This part joins a transformer's 5 A secondary lead, soldered inside the case, to the customer's wire, clamped on top. Datum: screw axis at the top surface; mm.

- An M4 screw with an 11 mm square pad clamps the wire on top. At 1.2 Nm it pulls up with 1,500 N.
- The case has a seat 11.1 wide, 14.2 front to back and 2 deep. Its two halves close from front and rear.
- Side grooves in the seat span 14.3, are 1.9 high and reach 3.8 to front and rear of the axis. They must hold the part without play.
- Below the seat, 3.7 is free to each side of the axis.
- The lead is soldered 7.5 below the top and 10 to 12 in front of the axis, in a slot 7.5 wide.
- The wire may be pulled forward with 60 N.
- 100,000 a year.

Brass C260 conducts, draws and solders well once tinned. A progressive die makes the whole part from 2 mm strip.

The plate is 11 x 14 mm and lies flush in its seat. Two millimetres hold under three pitches of M4, so a collar is drawn 1.5 mm downward and tapped through. The thread is then 3.5 mm long, and 1,500 N shears it at about 45 MPa.

Tongues 6 mm long span 14.4 mm and are 2 mm thick, up to 0.1 mm tight in the grooves both ways. Their roots have 0.8 mm radii, which the longer grooves clear.

At the front a 6.4 mm strip bends down with an inside radius of 2 mm, equal to the thickness. It forms the solder tag, with a 2.3 mm hole for the lead. Beside that hole 8.2 mm² remain, so 5 A is only 0.6 A/mm².

The model, in CadQuery:

```python
"""Terminal. The origin is on the screw axis at the plate's underside, 2 below the datum; the front is -Y."""

import cadquery as cq

PLAY = 0.1
BRASS_T, BRASS_R, COLLAR_H = 2, 0.8, 1.5
PLATE_W = 11
PLATE_D = 14
TONGUE_SPAN = 14.4
TONGUE_W = 6
BEND_Y = 8
BEND_R = 2
TAG_W = 6.4
TAG_L = 8.7
TAG_HOLE = 2.3
TAG_HOLE_DROP = 5.5
THREAD_D = 4

# plate, tongues and the neck of the tag
plate = (
    cq.Workplane("XY")
    .rect(PLATE_W, PLATE_D)
    .extrude(BRASS_T)
    .union(cq.Workplane("XY").rect(TONGUE_SPAN, TONGUE_W).extrude(BRASS_T))
    .union(cq.Workplane("XY").center(0, -BEND_Y / 2).rect(TAG_W, BEND_Y).extrude(BRASS_T))
    .edges("|Z")
    .filter(lambda e: PLAY - BEND_Y < e.Center().y < PLATE_D / 2 - PLAY)
    .fillet(BRASS_R)
)

bend = (
    cq.Workplane("XZ", origin=(0, -BEND_Y, 0))
    .moveTo(0, BRASS_T / 2)
    .rect(TAG_W, BRASS_T)
    .revolve(90, (0, -BEND_R), (1, -BEND_R))
)

# solder tag
tag = (
    cq.Workplane("XY", origin=(0, -BEND_Y - BEND_R - BRASS_T / 2, -BEND_R))
    .rect(TAG_W, BRASS_T)
    .extrude(-(TAG_L - BEND_R))
    .edges("|Y and <Z")
    .fillet(BRASS_R)
    .faces("<Y")
    .workplane(origin=(0, 0, -TAG_HOLE_DROP))
    .hole(TAG_HOLE)
)

# drawn collar, tapped M4
collar = cq.Workplane("XY").circle((THREAD_D + BRASS_T) / 2).extrude(-COLLAR_H)

result = (
    plate.union(bend)
    .union(tag)
    .union(collar)
    .faces(">Z")
    .workplane(origin=(0, 0, 0))
    .hole(THREAD_D)
)
```
